Behind a wall clock's dial, a small pinion with a gear on it turns between the movement's front plate and an outer bearing. This part is that outer bearing.

Datum: the plate's front face, z forward, and the pinion's axis.
- The pinion's front pivot is 1.95 mm in diameter and runs to z 16. Its shoulder is at z 13.35 and needs about 0.15 mm of play.
- The pinion's gear has 12.3 mm radius and lies at z 3.5 to 5.5.
- The hour wheel's rim passes close beside the axis, with its front at z 13.2. It must not be able to lift out of mesh.
- The dial's back is at z 20.
- The plate, 4 mm thick, is free on one side of the axis, in a strip 14 mm wide that runs out to 45 mm.
- Load: about 3.5 N sideways from the teeth.
- It comes off for cleaning and must return to exactly the same place. 300 a year.

The bearing has to hang over the gear and stand on the plate at one side only, so it is a stepped arm, milled from free-cutting brass C360 bar 8 mm wide.

The underside of the arm is at z 13.5. That gives the pinion its 0.15 mm, and passes 0.3 mm over the hour wheel, which therefore cannot lift out of mesh. The arm is 2.5 mm thick and runs 4 mm past the reamed 2 mm pivot hole. The leg starts 14 mm from the axis, 1.7 mm clear of the gear. With 3.5 N at the top it bends at only about 5 MPa.

The foot is 3 mm thick and reaches out to 34 mm. One M3 screw in the middle clamps it, with a 2 mm steady pin 6 mm to each side. The pins press into 1.99 mm holes, reamed together with the plate. The plate's holes are then eased to 2.02 mm, a slip fit on the pins, so the cock lifts off and always returns to its place.

The part in CadQuery (millimetres):

```python
"""Minute cock.

The pinion's axis is at x = y = 0. Here z = 0 is the inner face of the movement's back plate,
so the front plate's front face, the datum of the brief, is at z = 51 (FRONT).
"""

import cadquery as cq

DOWEL_TIGHT = 0.01
PLATE_T = 4
GAP = 47
FRONT = GAP + PLATE_T
DOWEL_HOLE = 2 - DOWEL_TIGHT
PIVOT_HOLE = 2
FOOT_T = 3
COCK_T = 2.5
COCK_Z = 64.5
COCK_W = 8
COCK_NOSE = 4
COCK_LEG = 14
COCK_END = 34
COCK_SCREW = 25
COCK_PINS = (19, 31)

leg, top, foot = COCK_LEG + COCK_T, COCK_Z + COCK_T, FRONT + FOOT_T
cock = (
    cq.Workplane("XZ")
    .polyline([
        (-COCK_NOSE, COCK_Z), (COCK_LEG, COCK_Z), (COCK_LEG, FRONT), (COCK_END, FRONT),
        (COCK_END, foot), (leg, foot), (leg, top), (-COCK_NOSE, top),
    ])
    .close()
    .extrude(COCK_W / 2, both=True)
    .copyWorkplane(cq.Workplane("XY", origin=(0, 0, top)))
    .pushPoints([(0, 0)])
    .hole(PIVOT_HOLE)
    .copyWorkplane(cq.Workplane("XY", origin=(0, 0, foot)))
    .pushPoints([(x, 0) for x in COCK_PINS])
    .hole(DOWEL_HOLE)
    .copyWorkplane(cq.Workplane("XY", origin=(0, 0, foot)))
    .pushPoints([(COCK_SCREW, 0)])
    .hole(2 * 1.6)
)

result = cock
```
